Each long wall of a pool cleaner's dirt basket needs a frame that holds a fine felt against the wall and carries a coarse mesh on the dirt side. Owners pull it up by hand to rinse or change the felt. Two a robot, 40,000 a year.

Measure from the basket's inside floor and the wall's middle. The wall leans out by 1°. Its window is 192 × 106 mm, centred 63.1 mm up, with three upright bars and one level bar, all 4 mm wide. Guide lips stand in front of the wall from 97 to 105 mm either side. The gap behind them is 5.0 mm at the floor and 7.8 mm at 100 mm height, where they end. The basket's lid comes down to 126.5 mm.

The felt is 2 mm thick and should be squeezed to 1.7 mm. The mesh is polypropylene, 199 × 113 × 0.5 mm, fixed for good without glue. Water flows outward through the wall, at up to 10 kPa when clogged.

The mesh has to be welded, so the frame is PP too. It is a flat moulding, 207 × 126 × 2.5 mm, with eight panes of 45 × 51 mm. Its bars lie over those of the wall, so they cost no extra filter area and pass the water's push through the felt to the wall.

The guides' gap grows upward, and a straight frame would rattle in it. Near each end stands a 3 mm wide wedge that grows with the gap. Frame and wedge measure 3.3 mm at the foot and 6.1 mm at the guides' top. With 1.7 mm of felt that fills 5.0 and 7.8 mm, so the panel tightens over its whole height in the last bit of travel and comes free at the first pull.

Six pegs, 3.2 mm across and 1.5 mm long, hold the felt while the panel is handled and stay short of the wall. A 5 mm high rib at the top gives a finger its hold.

The part in build123d (millimetres):

```python
"""Long filter frame. The origin is at the wall's middle, 63.1 mm above the basket's inside floor; y points up along the wall, and z from the felt's side (z = 0) to the dirt side."""

import math
from build123d import *

DRAFT = math.tan(math.radians(0.6))
SIDES = (-1, 1)
ON_BASE = (Align.CENTER, Align.CENTER, Align.MIN)
BASKET_TAPER = 1
WINDOW_H = 106
LONG_WINDOW = 192
SHORT_WINDOW = 52
LONG_PANES = 4
MULLION = 4
FELT_T = 2
FELT_SQUEEZE = 0.3
FRAME_T = 2.5
FRAME_LAP = 7.5
FRAME_RAIL = 10
PANEL_CORNER = 3
PEG_D = 3.2
WEDGE_W = 3
WEDGE_TIP = 0.8
GUIDE_H = 100


def rod(d, start, end, mode=Mode.ADD):
    with Locations((0, 0, min(start, end))):
        Cylinder(d / 2, abs(end - start), align=ON_BASE, mode=mode)


def rib(length, thick, root, tip, mode=Mode.ADD, turn=0):
    """A drafted rib along x, thick at the height tip."""
    more = DRAFT * abs(tip - root)
    with Locations(Location((0, 0, (root + tip) / 2), (0, 0, turn)) * Rotation(90 if tip > root else -90, 0, 0)):
        Wedge(length + 2 * more, abs(tip - root), thick + 2 * more, more, more, length + more, thick + more, mode=mode)


def panes(width, count, rows):
    """The openings of a window that bars divide."""
    w, h = (width + MULLION) / count, (WINDOW_H + MULLION) / rows
    with BuildSketch() as openings:
        with GridLocations(w, h, count, rows):
            RectangleRounded(w - MULLION, h - MULLION, 2)
    return openings.sketch


def frame_pegs(width):
    count = 3 if width == LONG_WINDOW else 2
    return [((k / (count - 1) - 0.5) * (width - 10), s * (WINDOW_H + FRAME_RAIL) / 2) for k in range(count) for s in SIDES]


def frame_size(window):
    return window + 2 * FRAME_LAP, WINDOW_H + 2 * FRAME_RAIL


width = LONG_WINDOW
count = LONG_PANES

(wide, tall), slope = frame_size(width), math.tan(math.radians(BASKET_TAPER)) + DRAFT
wedge = lambda y: (y, FRAME_T + WEDGE_TIP + slope * (y + tall / 2))
foot, head = PANEL_CORNER - tall / 2, GUIDE_H - tall / 2
with BuildPart() as ramp:
    with BuildSketch(Plane.YZ):
        Polygon((foot, FRAME_T), (head + 3, FRAME_T), wedge(head), wedge(foot + 2), align=None)
    extrude(amount=WEDGE_W, both=True)
    rib(tall, WEDGE_W - 0.2, FRAME_T, FRAME_T + 2 * WEDGE_W, Mode.INTERSECT, 90)
with BuildPart() as frame:
    with BuildSketch():
        RectangleRounded(wide, tall, PANEL_CORNER)
        add(panes(width, count, 2), mode=Mode.SUBTRACT)
    extrude(amount=FRAME_T)
    with GridLocations(wide - WEDGE_W - 0.6, 1, 2, 1):
        add(ramp.part)
    with Locations((0, tall / 2 - 2)):  # a finger pulls the panel up by this
        rib(SHORT_WINDOW / 2, 1.8, FRAME_T, FRAME_T + 5)
    with Locations(*frame_pegs(width)):
        rod(PEG_D, FELT_SQUEEZE + 0.2 - FELT_T, 0)
    chamfer(frame.edges().group_by(Axis.Z)[0], 0.3)

result = frame.part
```
